A pair of doors closes a 900 x 664 mm opening in the 10 mm polypropylene side wall of a cabinet, lying flush in it with 2 mm gaps above and below, and behind both the upper and the lower edge something must stop them and carry their magnetic catches. With x along the edge from the opening's middle, the catches sit at -120 and 120 mm; each is 46 mm long, reaches 15.2 mm in from the doors' inner face, pulls with 40 N, and has a 3 mm foot for two 2.9 x 9.5 mm tapping screws, 35 mm apart and 9 mm in from that face. The nearest cross wall stands at x = 515 mm, the bay behind holds air valves and stays dry, and 40 of these stops are needed a year.

One straight bar can be both doorstop and shelf for the catches. I saw it from 25 x 20 mm polypropylene bar, since it has to be welded to a polypropylene wall and needs no other shaping than four small holes.

It is welded with its middle on the opening's edge. Of its 20 mm height, 10 mm lie behind the wall for the weld and 10 mm show in the opening. Less the 2 mm gap, that gives the doors 8 mm to close against.

The 25 mm depth carries the whole catch, which reaches in 15.2 mm. At 940 mm the bar runs 20 mm past the opening at each end, so it is held by the wall there too.

The pilot holes are 2.2 mm wide and 12 mm deep. The screws go in 9.5 - 3 = 6.5 mm, so they never touch bottom, and 8 mm of bar stay whole beneath.

CAD program (CadQuery, mm):

```python
"""Door bar."""

import cadquery as cq

SIDES = (-1, 1)
PILOT = {2.9: 2.2, 3.5: 2.7}
DOOR_SPAN = 900
STOP_BAR_W, STOP_BAR_H, STOP_BAR_LAP = 25, 20, 20
DOOR_CATCHES_X = (-120, 120)
CATCH_PITCH = 35
CATCH_SCREW_Y = 9


def pair(pitch, at=(0, 0)):
    return [(at[0] + s * pitch / 2, at[1]) for s in SIDES]


opening = DOOR_SPAN
fittings = DOOR_CATCHES_X

bar = cq.Workplane("XY").box(
    opening + 2 * STOP_BAR_LAP, STOP_BAR_W, STOP_BAR_H, centered=(True, False, True)
)
pilots = (
    cq.Workplane("XY", origin=(0, 0, STOP_BAR_H / 2))
    .pushPoints([p for x in fittings for p in pair(CATCH_PITCH, (x, CATCH_SCREW_Y))])
    .circle(PILOT[2.9] / 2)
    .extrude(-12)
)

result = bar.cut(pilots)
```
